- Job: carries one spray nozzle below a drone's rotor. Liquid reaches the nozzle by its own hose, not through this piece.
- Datum: the top of the holder, on its vertical axis.
- Holder: 16.2 mm bore, 61 mm long, with an M4 set screw from the side 56 mm down. Turning the piece in it sets where the nozzle hangs.
- Nozzle: made for a level 16 mm boom. Its clamp is 22 mm wide, centred 120 mm below the datum and 75 mm out from the axis.
- Load: about 40 g of nozzle, a light hose, rotor wash and vibration.
- Wet with spray chemicals; no puddle may collect inside.
- 1,800 a year are needed.

Holder and nozzle both want a round 16 mm, one upright and one level, so a single tube with one right-angle bend does the whole job without a joint.

The bend's centreline radius is 36 mm. It starts 84 mm down, 23 mm below the holder, and is over 28 mm before the nozzle's clamp, so both grip straight tube. At that radius the outer wall stretches by 8/36 = 22 %. That is too much for fully hardened tube, so I use 6061 in the softer T4 temper; 40 g of nozzle doesn't need more strength.

The wall is 1.5 mm, enough to stand up to the set screw. The level end runs to 99 mm, 13 mm past the clamp, and stays open for a standard push-in plug that keeps spray out. The plug also keeps water in: the tube's top isn't sealed, and whatever seeps in there or condenses runs down into the level end, which without a drain would hold about 8 ml. So a 3 mm hole goes through the underside only, 50 mm out from the upright axis, midway between bend and clamp. Anodising, done after drilling, protects the surface.

The part in CadQuery (millimetres):

```python
"""Drop tube."""

import cadquery as cq

DROP_D, DROP_WALL, DROP_BEND, DROP_DOWN, DROP_OUT = 16, 1.5, 36, 120, 99
DRAIN_D, DRAIN_X = 3, 50  # midway between the bend and the nozzle's clamp


def make_drop_tube():
    path = (
        cq.Workplane("XZ")
        .moveTo(0, 0)
        .lineTo(0, -DROP_DOWN + DROP_BEND)
        .tangentArcPoint((DROP_BEND, -DROP_DOWN), relative=False)
        .lineTo(DROP_OUT, -DROP_DOWN)
    )
    tube = cq.Workplane("XY").circle(DROP_D / 2).circle(DROP_D / 2 - DROP_WALL).sweep(path)
    # drains the level end, through the underside only
    drain = cq.Workplane("XY", origin=(DRAIN_X, 0, -DROP_DOWN)).circle(DRAIN_D / 2).extrude(-DROP_D)
    return tube.cut(drain)


result = make_drop_tube()
```
